A cup that holds a simulator's foot can be shifted along a slotted plate and is then clamped by turning it on an upright M6 stud; this part is the stud's anchor below the plate, 400 a year. The plate's slot is 12 mm wide, and under it lies a recess 19 mm wide and 5.4 mm deep, from 65 mm inboard to 39 mm outboard of the plate's middle, closed below by a deck panel. The anchor must slide freely, must not turn with the stud, must stop the stud about 24 mm outboard of the middle and let it go 37 mm inboard, and must bear a clamping pull of 3 kN.

This is a sliding nut, and the recess keeps it from turning. I cut it by laser from 5 mm mild steel, tap it M6, tumble off the burrs and zinc plate it. Steel suits the short thread, which has only 5 mm to hold the stud.

At 18.4 mm wide it has 0.6 mm of play in the recess, enough to slide but far too little to turn. It reaches 3.2 mm under each edge of the slot. The 5 mm thickness leaves 0.4 mm above the panel, so clamping pulls on the plate only, provided that the stud stays put in the shoe: if it turned with the cup, 0.4 of a turn would bring it down on the panel. So the stud is set flush with the shoe's underside with medium threadlocker, and the cup's own thread is left dry.

The length sets the end stop: 30 mm puts the stud 15 mm from the shoe's end, so it stops at about 39 - 15 = 24 mm. Inboard the recess leaves room to spare. At 3 kN, bending across the hole is at most 1,500 × 7.6 N mm on 100 mm³, or 114 MPa, about half of the steel's yield.

The part in build123d (millimetres):

```python
"""Cup shoe."""

from dataclasses import dataclass
from build123d import *

DOWN = (0, 0, -1)
HANGING = (Align.CENTER, Align.CENTER, Align.MAX)
CUP_RECESS_W = 19
SHOE_L = 30
SHOE_T = 5
PITCH = {3: 0.5, 4: 0.7, 5: 0.8, 6: 1, 8: 1.25, 10: 1.5, 12: 1.75}


@dataclass(frozen=True)
class Holes:
    """Like holes: their mouths, diameter (a thread's major one), depth, and the way into the metal."""
    at: list
    d: float
    depth: float
    along: tuple = DOWN
    tapped: bool = False
    blind: bool = False
    reamed: bool = False
    sink: float = 0
    cbore: tuple = ()

    @property
    def core(self):
        return round(self.d - PITCH[self.d] + 0.001, 1) if self.tapped else self.d

    @property
    def drilled(self):
        return self.depth + (3 * PITCH[self.d] if self.tapped and self.blind else 0)


def tapped(at, size, depth, along=DOWN, **more):
    return Holes(at, size, depth, along, tapped=True, **more)


def drill(piece, *sets):
    """Cuts the holes into the part that is being built; the part keeps its undrilled shape and its hole list for the shop."""
    plain = piece.part
    for h in sets:
        with Locations(*[Plane(p, z_dir=-Vector(h.along)) for p in h.at]):
            Cylinder(h.d / 2, h.depth, align=HANGING, mode=Mode.SUBTRACT)
            if h.drilled > h.depth:
                Cylinder(h.core / 2, h.drilled, align=HANGING, mode=Mode.SUBTRACT)
            if h.sink:
                Cone(h.d / 2, h.sink / 2, (h.sink - h.d) / 2, align=HANGING, mode=Mode.SUBTRACT)
            if h.cbore:
                Cylinder(h.cbore[0] / 2, h.cbore[1], align=HANGING, mode=Mode.SUBTRACT)
    part = piece.part
    part.plain, part.holes = plain, sets
    return part


def make_cup_shoe():
    """Slides in the cup plate's recess and can't turn there, so that turning the cup on its stud clamps it."""
    with BuildPart() as piece:
        with BuildSketch():
            RectangleRounded(SHOE_L, CUP_RECESS_W - 0.6, 3)
        extrude(amount=SHOE_T)
        return drill(piece, tapped([(0, 0, SHOE_T)], 6, SHOE_T))


result = make_cup_shoe()
```
